Two guard doors meet at the front of a knitting machine. This lever, on the right door, holds them shut.

Datum: its pivot; x right, z up. Depth d counts forward from the doors' front.

- Pivot: a shoulder of 10 mm diameter, free from d 8 to d 16.2.
- The left door has a keeper from x −66 to −54. Its slot is open below, lies between d 7 and d 17, and has its roof at z 13. The front lip reaches down to z −10.
- When shut, the lever must keep the doors from swinging out and from parting sideways.
- It stays shut by its own weight, without a spring.
- Lifting the handle by 90° frees the doors. A lug from x 13 to 22, z −30 to −20 then stops it.
- One hand works it, many times a shift, in linty air.
- 120 a year.

A flat lever does everything in one plane, so it is laser-cut from 8 mm mild steel, tumbled and painted. In the 10 mm slot that leaves about 1 mm on each side, so lint doesn't jam it. On the pivot's shoulder, 8.2 mm long, a plain lever would have only 0.2 mm left, and paint and the plate's tolerance of about 0.3 mm can use that up, so that it would stick. So after painting the front is faced round the hole, 20 mm across, to leave no more than 7.9 mm, and with it at least 0.3 mm of play.

The hook end reaches 82 mm to the left. Its nose rises 8 mm behind the keeper with 6 mm to spare, and 5 mm where its tip swings past the keeper's edge, so the doors can shift a little and still latch. The keeper's lip stops the lever, and with it the door, from swinging out without the other door.

The handle reaches 145 mm to the right and outweighs the hook. The lever weighs 0.305 kg with its centre 22.5 mm right of the pivot: 0.305 × 9.81 × 0.0225 = 0.07 N m. That lifts the hook until its upper edge, at z 13, rests against the keeper's roof.

The nose's right face leans 20° to the right as it rises. Doors that are pulled apart, or swing out together and so part, would press on an upright face some 15 mm above the pivot, and turn the hook down and out. The handle's weight balances only 0.07 / 0.015 = 5 N of that, and friction can't be counted on for the rest. The lean is more than the 17° at which a pull on the nose's tip, 21 mm up and 69 mm out, passes through the pivot, so a pull draws the hook up against the keeper's roof.

This takes a keeper to match. Its designer is asked to let its left side lean by the same 20° above the roof, from x −66 at the roof, and to round the lower edge of that side by 2 mm, so that it clears the 1 mm radius in the hook's corner. Against an upright side the nose's tip would touch first, and the hook would still be turned down: until the keeper is changed, the lever doesn't hold the doors together.

The lower edge is straight at z −13, and meets the lug when the handle stands upright. The pivot hole is reamed to 10.1 mm after painting, since paint would fill its 0.1 mm of play, and keeps 8 mm of steel above and below. A slot of 30 by 10 mm lies between pivot and nose.

The part in CadQuery (millimetres):

```python
"""Latch lever. The handle's weight keeps the hook up behind the keeper.

The pivot's axis is x = z = 0. The lever's back is y = 0, at about d 8, and -y points forward.
"""

import cadquery as cq

LATCH_T = 8
LATCH_PIVOT = 10.1
NOSE_LEAN = 2.91  # 20 degrees over the nose's 8 mm
FACING_D, FACED_T = 20, 7.9  # faced after painting; the most that may be left

lever = (
    cq.Workplane("XZ")
    .polyline([(-82, -13), (20, -13), (145, -7), (145, 7), (20, 13), (-72, 13), (-72 + NOSE_LEAN, 21), (-82, 21)])
    .close()
    .extrude(LATCH_T)
)
lever = lever.edges("|Y").edges("<X").fillet(3)
lever = lever.edges("|Y").edges(">X").fillet(5)
lever = (
    lever.edges("|Y")
    .edges(cq.selectors.BoxSelector((-73, -LATCH_T, 12), (-68, 0, 22)))
    .fillet(1)
)

window = (
    cq.Workplane("XZ")
    .center(-31, 0)
    .rect(30, 10)
    .extrude(LATCH_T)
    .edges("|Y")
    .fillet(4)
)
pivot = cq.Workplane("XZ").circle(LATCH_PIVOT / 2).extrude(LATCH_T)
facing = cq.Workplane("XZ", origin=(0, -FACED_T, 0)).circle(FACING_D / 2).extrude(LATCH_T)

result = lever.cut(window).cut(pivot).cut(facing)
```
